When our cleaning robot runs into something, its thin steel bumper bar must not fold back into the front caster. I need a stay behind the bar on each side, 3,000 a year in all.

Measure rearward from the bumper's front, up from the floor and sideways from the centre plane. At 86 to 92 mm out, the bar's rear face is 26.6 to 27 mm back, and the bar spans heights of 56 to 76 mm. The stay joins the caster bracket: a welded steel cheek with its outer face 86 mm out, from 56 to 131 mm back, flat from a height of 120 up to 234 mm.

Design load: 533 N straight back, the drive's full push, all on one stay; knocks at speed will be tested. The bar must stay removable. Wet floors, detergent.

The load comes in at a height of about 67 mm and must reach a cheek that is flat only above 120 mm, so the stay is a cranked arm in one plane. A flat profile needs no bend: it is laser-cut from 6 mm S235 and welded to the cheek's outer face, where it overlaps by 24 × 30 mm. Powder coat goes on with the bracket.

The nose face stands 27.5 mm back, between heights of 58 and 76 mm. That leaves 0.5 to 0.9 mm behind the bar, so the bar comes off freely and lands on the stay after a slight flex.

The arm is narrowest at its inner bend, about 19 mm. There 533 N acts 32 mm below: 17 N m on 6 × 19² / 6 = 361 mm³ is about 47 MPa, far below yield. The inner bend is rounded 10 mm to keep the stress from peaking.

The part in build123d (millimetres):

```python
"""Bumper stay. Backs the bumper's nose on each side of the caster.

x runs rearward from the bumper's front and z up from the floor; y = 0 is the cheek's outer face, 86 out from the centre plane.
"""

import math
from build123d import *

def xz(y=0):
    return Plane.XZ.offset(-y)


def sin(a):
    return math.sin(math.radians(a))


def tan(a):
    return math.tan(math.radians(a))


def outline(*corners):
    """A flat face through corners (u, v) or (u, v, radius)."""
    pts, ends = [Vector(c[0], c[1]) for c in corners], []
    for k, c in enumerate(corners):
        a, b = (pts[k - 1] - pts[k]).normalized(), (pts[(k + 1) % len(pts)] - pts[k]).normalized()
        r, half = c[2] if len(c) > 2 else 0, a.get_angle(b) / 2
        ends.append((pts[k] + a * (r / tan(half)), pts[k] + (a + b).normalized() * (r / sin(half) - r), pts[k] + b * (r / tan(half))) if r else (pts[k],))
    edges = []
    for this, following in zip(ends, ends[1:] + ends[:1]):
        edges += [Edge.make_three_point_arc(*this)] if len(this) > 1 else []
        edges += [Edge.make_line(this[-1], following[0])] if (this[-1] - following[0]).length > 1e-6 else []
    return Face(Wire(edges))


def slab(plane, face, a, b):
    """The face, drawn on plane(a), carried to plane(b)."""
    return Solid.extrude(plane(a) * face, plane(b).origin - plane(a).origin)


STAY_T = 6
BUMPER_Z = 66

with BuildPart() as stay:
    add(slab(xz, outline((27.5, BUMPER_Z - 8, 2), (44, BUMPER_Z - 8, 6), (80, 112, 10), (80, 150, 5), (52, 150, 5), (52, 104, 10), (27.5, BUMPER_Z + 10, 2)), 0, STAY_T))

result = stay.part
```
